At its driven end, the welded rope drum needs a part that carries it in the gearbox and centres the coupling. Measure from the drum's end face. The drum's end plate is 25 mm thick, with a 130 mm bore and twelve M16 threads on a 270 mm circle. The bought coupling sleeve goes on the other side of your part; it has the same bolt circle and a centring recess 298 mm wide and 5 mm deep. Beyond it, inside the gearbox's hollow output end, sits a bearing of 70 × 125 × 38 mm, starting 30 mm out.

The bearing takes 39 kN across the axis and its inner ring turns with the drum. The sleeve's torque peaks at 11.7 kN m. The bearing is pressed on at the bench. We make 40 drums a year.

The bearing journal and the coupling's centring rim must run true to each other, which a welded drum can't promise. So this is a separate turned part with both surfaces cut in one chucking, then bolted on. The bar is quenched and tempered 42CrMo4.

A spigot of 129.6 mm, 20 mm long, locates it in the end plate. The disc is 25 mm thick and 297.9 mm across, which centres the sleeve with 0.1 mm of play. Twelve 17.5 mm holes let the coupling's bolts clamp sleeve, disc and drum together. At peak torque each bolt must hold 11.7 / 0.135 / 12 = 7.2 kN by friction. The spigot has 0.4 mm of play, so between disc and drum the bolts also hold the bearing's load by friction: 39 / 12 = 3.3 kN more, or 10.5 kN at the worst bolt. An M16 of grade 10.9, with about 100 kN of preload, holds some 15 kN.

A neck of 85 mm, 5 mm long, gives the bearing its shoulder. The journal is 70.03 mm, a light press under a turning ring, and 38 mm long. Bending at its root is 39 kN × 19 mm, or 22 MPa.

The part in build123d (millimetres):

```python
"""Drum hub. Bolted to the welded drum: its journal runs in the reducer's toothed end, and its rim centres the coupling's sleeve."""

from build123d import *

LEAD_IN = 1  # chamfer on turned edges
SHAFT_PRESS = 0.03
PILOT_PLAY = 0.1
SPACER_D = 85
DRUM_BOSS = 130
DRUM_BEARING = (70, 125, 38)
DRUM_HUB_D = 298
DRUM_HUB_T = 25
DRUM_HUB_SPIGOT = 20
DRUM_HUB_NECK = 5
COUPLING_CIRCLE = 270
COUPLING_BOLTS = 12
CLEAR = {6: 6.6, 8: 9, 12: 13.5, 16: 17.5, 20: 22, 24: 26}  # ISO 273
DRUM_HUB_STEPS = [(DRUM_BOSS - 0.4, -DRUM_HUB_SPIGOT, 0), (DRUM_HUB_D - PILOT_PLAY, 0, DRUM_HUB_T), (SPACER_D, DRUM_HUB_T, DRUM_HUB_T + DRUM_HUB_NECK), (DRUM_BEARING[0] + SHAFT_PRESS, DRUM_HUB_T + DRUM_HUB_NECK, DRUM_HUB_T + DRUM_HUB_NECK + DRUM_BEARING[2])]


def contour(steps, inside=False):
    """(radius, z) along a row of steps, each outer edge broken by the lead-in."""
    way, points = (-1 if inside else 1), []
    for k, (d, z0, z1) in enumerate(steps):
        r = d / 2
        proud = [not 0 <= j < len(steps) or way * (d - steps[j][0]) > 4 * LEAD_IN for j in (k - 1, k + 1)]
        points += [(r - way * LEAD_IN, z0), (r, z0 + LEAD_IN)] if proud[0] else [(r, z0)]
        points += [(r, z1 - LEAD_IN), (r - way * LEAD_IN, z1)] if proud[1] else [(r, z1)]
    return points


def half_section(steps, bores=()):
    """The sketch that a turned piece is revolved from."""
    z0, z1 = steps[0][1], steps[-1][2]
    inner = contour(bores, True) if bores else [(0, z0)]
    if bores and bores[-1][2] < z1:  # a blind bore
        inner = inner[:-2] + [(bores[-1][0] / 2, bores[-1][2]), (0, bores[-1][2])]
    if inner[-1][1] < z1:
        inner.append((0, z1))
    with BuildSketch(Plane.XZ, mode=Mode.PRIVATE) as section:
        Polygon(*contour(steps), *reversed(inner), align=None)
    return section.sketch


with BuildPart() as hub:
    revolve(half_section(DRUM_HUB_STEPS), Axis.Z)
    with PolarLocations(COUPLING_CIRCLE / 2, COUPLING_BOLTS):
        Hole(CLEAR[16] / 2)

result = hub.part
```
